- Sliding stem of an air valve. Going down, it first closes the exhaust on a rubber-faced poppet, then pushes the poppet open. Shut, it lets air out through itself (at least 1.2 mm² effective).
- Datum: the rubber's face when shut. Tip at +0.7 shut, -1.8 open, -2.0 in passing.
- O-ring 3.5 × 1.5 in a 6.1 mm gland, 5.9 to 7.8; guide hole 3.7 mm, 7.8 to 9.3.
- Above, a bore of 8.2 to 8.4 mm with two opposite keyways, 2.25 wide and 9.8 across, 12.0 to 19.7.
- Return spring, 7.4 mm outside, stands on 9.3; 9.3 long when loose, 6.2 shut, 3.7 open.
- PA6-GF30 cam above, turning on a journal of its own, track 4 to 8 mm across, root at 19.4. Two lobes, 2.8 high: ramp 70.5°, crest 7°, flank 8° dropping 0.2, shelf 16°. It turns 90°.
- Load 60 N, torque 0.2 N m. 100,000 a year.

Sliding on a seal and under a nylon cam suggests acetal. It is injection moulded with the parting line on the head's rim, so none runs along the rod under the O-ring.

The rod is 3.5 mm with a 1.6 mm bore, 2.0 mm² for the exhaust. Its thinnest section, near the tip, is 6.9 mm², so 60 N makes at most 9 MPa. It is parallel from 4.5 to 10.5 mm above the tip, where the O-ring runs, and has draft elsewhere. The tip is rounded by 0.25 mm so that it seals on the rubber without cutting it.

The 8 mm head seats the spring and carries the cam's own crown, so ramp lies flat on ramp. A 3.75 mm hub centres the cam when shut, reaching 1.1 mm in between its lobes; open, it stands 1.4 mm short of them, and the cam's own journal centres it.

Two arms, 2 mm wide and 9.55 mm across, run in the keyways and take the torque. They reach 0.5 mm below the head, which sets them deeper in the keyways while the stem still stands on its loose spring. A flat on the head keeps the gate's stub off the bore.

The model, in CadQuery:

```python
"""Stem, upright, with z = 0 at its tip: 0.7 above the brief's datum when shut, 1.8 below it when open.

SEAT_Z, NECK_TOP, COVER_Z, CAM_Z and TIP_Z are heights above the valve's foot, which is 9.8 below that datum.
"""

import math
import cadquery as cq

CORE_DRAFT = 0.6
PLAY = 0.25
NECK_TOP = 31.5
TURN = 90
SEAT_Z = 9.8
KEYWAY_L = 9.8
STEM_RING = (3.5, 1.5)
GAP, LIFT, DETENT = 0.7, 1.8, 0.2
STROKE = GAP + LIFT
WELD_L = 1.1
TRAP_L = 0.6
WELD_LEAD = 0.3
COVER_T = WELD_LEAD + WELD_L + TRAP_L
COVER_Z = NECK_TOP - COVER_T
TRACK_D, CROWN_D, CREST_ANGLE, DETENT_ANGLE, SHELF_ANGLE, RUN_ON = 4, 8, 7, 8, 16, 0.1  # the ramp runs on past the shut stop
CROWN_H = STROKE + DETENT + RUN_ON
RAMP_ANGLE = (TURN - 2 * CREST_ANGLE - DETENT_ANGLE) * CROWN_H / (STROKE + DETENT)
GATE_FLAT = 3.5  # from the axis: a flat on the head's rim keeps the stub of the mould's gate off the bore
CAM_T = 0.9
CAM_Z = COVER_Z + TRAP_L
ROD_D, NOSE_L, ROD_L, TIP_R, EXHAUST_D, EXHAUST_L = STEM_RING[0], 4.5, 10.5, 0.25, 1.6, 6
HEAD_T, HUB_H, ARM_W, ARM_H, ARM_DROP, ARM_BORE = 1, 1.2, 2, 3.5, 0.5, 7.8
TIP_Z = SEAT_Z - LIFT
HEAD_Z = CAM_Z - CAM_T - 2 * CROWN_H + DETENT - HEAD_T - TIP_Z


def lean(height):
    """What a core's draft comes to over that height."""
    return height * math.tan(math.radians(CORE_DRAFT))


def polar(d, angle):
    """The point at that angle on a circle of diameter d."""
    return d / 2 * math.cos(math.radians(angle)), d / 2 * math.sin(math.radians(angle))


def sectors(inner_d, outer_d, angle, starts, z):
    """Ring sectors of that angle at height z, one from each of the starts."""
    sketch = cq.Workplane("XY", origin=(0, 0, z))
    for start in starts:
        middle, end = start + angle / 2, start + angle
        sketch = (
            sketch.moveTo(*polar(inner_d, start))
            .lineTo(*polar(outer_d, start))
            .threePointArc(polar(outer_d, middle), polar(outer_d, end))
            .lineTo(*polar(inner_d, end))
            .threePointArc(polar(inner_d, middle), polar(inner_d, start))
            .close()
        )
    return sketch


def crown(inner_d):
    """Two lobes on z = 0, each with a helical ramp, a flat crest, the detent's helical flank and a flat shelf."""
    flank, wide = DETENT_ANGLE / 2, (inner_d - 1, CROWN_D + 1)
    foot, span = -flank - CREST_ANGLE - RAMP_ANGLE, RAMP_ANGLE + CREST_ANGLE + DETENT_ANGLE + SHELF_ANGLE
    ramp = sectors(*wide, span + TURN / 2, [foot], 0).twistExtrude(CROWN_H, RAMP_ANGLE)
    ring = sectors(inner_d, CROWN_D, span + DETENT_ANGLE, [foot - DETENT_ANGLE], 0).extrude(CROWN_H)
    notch = sectors(*wide, TURN / 2, [flank], CROWN_H - DETENT).twistExtrude(2 * DETENT, -2 * DETENT_ANGLE)
    lobe = ramp.intersect(ring).cut(notch)
    return lobe.union(lobe.rotate((0, 0, 0), (0, 0, 1), 180))


rod, head, hub, bore = ROD_D / 2, CROWN_D / 2, (TRACK_D - PLAY) / 2, EXHAUST_D / 2
deck = HEAD_Z + HEAD_T

# the hollow rod, whose rounded tip seals on the pad, the head, and the hub that centres the cam when shut
stem = (
    cq.Workplane("XZ")
    .polyline([
        (bore + lean(EXHAUST_L) / 2, 0), (rod - lean(NOSE_L), 0), (rod, NOSE_L), (rod, ROD_L), (rod + lean(HEAD_Z - ROD_L), HEAD_Z),
        (head, HEAD_Z), (head, deck), (hub, deck), (hub, deck + HUB_H), (bore + lean(deck + HUB_H - EXHAUST_L), deck + HUB_H), (bore, EXHAUST_L),
    ])
    .close()
    .revolve(360, (0, 0, 0), (0, 1, 0))
    .faces("<Z").edges().fillet(TIP_R)
)
stem = stem.union(crown(TRACK_D - 2 * PLAY).translate((0, 0, deck)))
stem = stem.cut(cq.Workplane("XY", origin=(0, GATE_FLAT, 0)).box(2 * CROWN_D, CROWN_D, 2 * HEAD_Z, centered=(True, False, False)))

# the two arms, which reach down round the spring and so stand deeper in their keyways before it is pressed
arms = (
    cq.Workplane("XY", origin=(0, 0, HEAD_Z - ARM_DROP))
    .circle((KEYWAY_L - PLAY) / 2).circle(ARM_BORE / 2).extrude(ARM_H)
    .intersect(cq.Workplane("XY", origin=(0, 0, HEAD_Z - ARM_DROP)).rect(KEYWAY_L, ARM_W).extrude(ARM_H))
)

result = stem.union(arms)
```
